- Earthed base for the heavy parts inside a plastic instrument case; 1,500 yearly.
- Datum: its underside z 0; x from centreline, y from case rear.
- Rests on six bosses, 3.5 mm screws: (±114,54) (±114,190) (-38,158) (36,200). Case floor 8 mm below.
- Room: x ±126; socket sleeves block the front from y 238.
- M4 threads, capacitor straps: (-114.5,100) (-37.5,100) (±38.5,130) (37.5,160) (114.5,160).
- M4 threads, power supply: (-100,183) (16,183) (-100,223) (16,223).
- M4 threads, board spacers: (±114,73) (30,73) (±114,229) (38,229).
- M4 earth studs: (-84,54) (100,54).
- Snap-in wire saddles, 4.8 mm holes: (-114,128) (-114,166) (0,58) (50,58) (114,210).
- Carries about 2 kg; 10 g shocks, so 200 N.

Twenty-nine fixing points on one conducting plate suit laser-cut steel: the holes come with the outline and need no press tool at 1,500 a year. Galvanised DX51D bends well and needs no paint, which would spoil the earth contacts.

- The plate is 248 × 190 × 1.5 mm, 2 mm inside the room on each side and at the front. It weighs about 0.58 kg.
- Both sides are folded down by 7 mm. This stiffens the 190 mm side edges, not the longer front and rear ones, and stays 1 mm above the case floor.
- Sixteen 5.4 mm holes take press-in M4 nuts, so everything is screwed on from above. Eight 4 mm holes serve the case screws and press-in earth studs; five of 4.8 mm take the saddles.
- The bends have a 1.5 mm inner radius. The nearest hole ends 3.8 mm before the bend, so it stays round.
- In a 10 g shock, load and plate pull with (2 + 0.58) × 98 = 253 N, on average 42 N for each of the six screws.

The part in OpenSCAD (millimetres):

```openscad
// Chassis. A plate with a flange turned down at each side; its underside is z = 0.

$fn = 96;
eps = 0.01;

chassis_half = 124;
chassis_y = [46, 236];
chassis_t = 1.5;
chassis_flange = 8.5;
chassis_screws = [[-114, 54], [114, 54], [-114, 190], [114, 190], [-38, 158], [36, 200]];
supply_at = [-42, 203];
supply_holes = [116, 40];
supply_screws = [for (i = [-1, 1], j = [-1, 1]) supply_at + [i * supply_holes[0], j * supply_holes[1]] / 2];
earth_spots = [[-84, 54], [100, 54]];  // one stud for the mains earth, one for the pulse return
saddles = [[-114, 128, 0], [-114, 166, 0], [0, 58, 90], [50, 58, 90], [114, 210, 0]];  // mains on the left, pulse leads behind and on the right
saddle_hole = 4.8;
cans = [[10, -76, 65, 100], [15, 0, 90, 130], [25, 76, 140, 160]];  // microfarads, place, length and the place of its strap
strap_hole = 38.5;
strap_spots = [for (can = cans) [can[1], can[3]]];
strap_screws = [for (spot = strap_spots, side = [-1, 1]) spot + [side * strap_hole, 0]];
pulse_y = 151;
pulse_screws = [[-114, -78], [30, -78], [114, -78], [-114, 78], [38, 78], [114, 78]];
spacer_spots = [for (spot = pulse_screws) spot + [0, pulse_y]];

press_nut_spots = concat(strap_screws, spacer_spots, supply_screws);
chassis_holes = [
    [4, concat(chassis_screws, earth_spots)],
    [5.4, press_nut_spots],
    [saddle_hole, [for (spot = saddles) [spot[0], spot[1]]]]
];

module bore(z, length, d) {
    translate([0, 0, z - eps])
        cylinder(d = d, h = length + 2 * eps);
}

// A block from bottom to top, with its two upper corners rounded
module rounded_block(half, bottom, top, r) {
    hull() {
        for (side = [-1, 1])
            translate([side * (half - r), top - r])
                circle(r);
        translate([-half, bottom])
            square([2 * half, top - r - bottom]);
    }
}

module section() {
    low = chassis_t - chassis_flange;
    difference() {
        rounded_block(chassis_half, low, chassis_t, 2 * chassis_t);
        rounded_block(chassis_half - chassis_t, low - eps, 0, chassis_t);
    }
}

module tray() {
    difference() {
        translate([0, chassis_y[1], 0])
            rotate([90, 0, 0])
                linear_extrude(chassis_y[1] - chassis_y[0])
                    section();
        for (holes = chassis_holes, spot = holes[1])
            translate(spot)
                bore(0, chassis_t, holes[0]);
    }
}

tray();
```
